We need a lid for the underside of a robot's foot, to keep splashes off the wires inside. Take the recess floor as datum. The recess is Ø100 and 4 mm deep, and the bench closes it below. In its floor are six M3 threads on Ø89, the first at 30°, deep enough for 6 mm of screw. Button heads, 1.65 mm high, are in stock. An O-ring, 80 × 1.5, lies in a groove that ends at Ø83 and is 1.2 mm deep; the lid must press it flush. A self-adhesive cable tie base, 19 mm square, will sit near the middle of the inner face. Neither lid nor screws may touch the bench. Quantity: 2,000 a year.

A flat disc does this, so it is laser-cut from 5052 sheet and tumbled. No tool has to be paid for.

Thickness follows from the recess. With 2 mm of sheet and 1.65 mm of screw head, 0.35 mm stays free above the bench. A 3 mm sheet would push the heads 0.65 mm out.

The disc is Ø98.8, which leaves 0.6 mm all round for easy fitting. Its six 3.4 mm holes lie outside the O-ring, so the screws need no seals of their own. The middle stays plain for the tie base.

The model, in build123d:

```python
"""Foot cover. Closes the foot from below. Its face toward the bench is on z = 0; the recess floor lies on z = 2"""

from math import cos, radians, sin
from build123d import *

CLEARANCE = {2: 2.4, 2.5: 2.9, 3: 3.4, 4: 4.5, 5: 5.5, 6: 6.6}
FOOT_RECESS = (100, 4)
COVER_THICK = 2
COVER_CIRCLE = 89


def polar(r, angle, z=0):
    return (r * cos(radians(angle)), r * sin(radians(angle)), z)


def spaced(count, start=0):
    return [start + k * 360 / count for k in range(count)]


COVER_SCREWS = spaced(6, 30)

with BuildPart() as cover:
    with BuildSketch():
        Circle(FOOT_RECESS[0] / 2 - 0.6)
        with Locations(*[polar(COVER_CIRCLE / 2, a) for a in COVER_SCREWS]):
            Circle(CLEARANCE[3] / 2, mode=Mode.SUBTRACT)
    extrude(amount=COVER_THICK)

result = cover.part
```
